If a robot's elbow runs away, something must catch it before its cables tear. This piece hangs from the outer arm into a cup of the inner link, where a solid sector waits. Datum: elbow axis, and the tops of two bosses (z 0).

- Bosses: M5 threads, 14.5 mm deep, at x 48, y ±24.5. The gap between them is 34.5 mm wide and 8.5 mm deep.
- Below it an opening, x 42 to 55, y ±14.5, leads into the cup.
- Two polyurethane pads, 9 × 13 × 2 mm, sit at z −37 to −24. Their outer faces must be 24 mm apart.
- Free depth to z −39. Free radius in the cup 40 to 55.5 mm. Headroom 28 mm.
- Normal blow: 56 N m about the axis, without lasting bend.
- Runaway: 60 J, with under 22 kN on the joint's bearing.
- Replaceable from above.

Two blows have to be told apart: the normal one must leave no mark, and the runaway must be absorbed. A stiff hard stop would pass the runaway's force to the bearing, so this finger is made to bend. Soft S235 stretches far before it breaks.

With 2 mm pads the finger is 20 mm wide; I make it 10 mm thick. From the pads' middle to the shoulders is 22.5 mm. Fully plastic, 10 × 20² / 4 × 360 MPa gives 360 N m, or 16 kN at the pads. The force climbs to that from about 10 kN, so 60 J bends it about 4.5 mm. But 360 MPa is the least that S235 may have. Plate of 510 MPa, the most, would give 22.7 kN, 0.7 kN over the bearing's limit. So the plate must be ordered with a certificate that shows a tensile strength of 450 MPa at most, which keeps the blow to 20 kN. The normal blow, 56 / 0.048 = 1.2 kN, makes only 26 N m, and it yields at 157.

The outline is laser-cut from plate: finger, 34 mm shoulders that fit the gap, and a 60 mm head that rests on the bosses. Corners of 2 mm radius under the shoulders ease the bend. The two screw holes are drilled on edge through the 12 mm head.

The model, in OpenSCAD:

```openscad
/*
Elbow stop finger. It bends under its shoulders, 22.5 mm from the middle of its pads.

Heights count from the floor that the robot stands on: the tops of the bosses, z 0 in the brief, are at 261.
*/

$fn = 96;
eps = 1;

CLEAR_M5 = 5.5;
FINGER_W = 20;
A2_FINGER_X = 48;
A2_FINGER_T = 10;
A2_FINGER_TIP = 224;
A2_FINGER_ROOT = 253;
A2_FINGER_SEAT = 261;
A2_FINGER_HEAD_H = 12;
A2_FINGER_HALVES = [17, 30];  // halves: shoulders, head
A2_FINGER_HOLE_Y = 24.5;
A2_FINGER_FILLET = 2;

function arc(centre, r, from, to, steps = $fn / 4) =
    [for (i = [0 : steps])
        let (a = from + (to - from) * i / steps)
        centre + r * [cos(a), sin(a)]];

// Finger, shoulders and head, in (y, z).
module elbow_finger_outline() {
    shoulder = A2_FINGER_HALVES[0];
    head = A2_FINGER_HALVES[1];
    neck = FINGER_W / 2;
    top = A2_FINGER_SEAT + A2_FINGER_HEAD_H;
    r = A2_FINGER_FILLET;

    half = concat(
        [[neck, A2_FINGER_TIP]],
        arc([neck + r, A2_FINGER_ROOT - r], r, 180, 90),
        arc([shoulder - r, A2_FINGER_ROOT + r], r, -90, 0),
        [[shoulder, A2_FINGER_SEAT], [head, A2_FINGER_SEAT], [head, top]]
    );
    polygon(concat(
        half,
        [for (i = [len(half) - 1 : -1 : 0]) [-half[i][0], half[i][1]]]
    ));
}

module finger() {
    difference() {
        translate([A2_FINGER_X - A2_FINGER_T / 2, 0, 0])
            rotate([90, 0, 90])
                linear_extrude(height = A2_FINGER_T)
                    elbow_finger_outline();

        for (side = [1, -1])
            translate([A2_FINGER_X, side * A2_FINGER_HOLE_Y, A2_FINGER_SEAT - eps])
                cylinder(h = A2_FINGER_HEAD_H + 2 * eps, d = CLEAR_M5);
    }
}

finger();
```
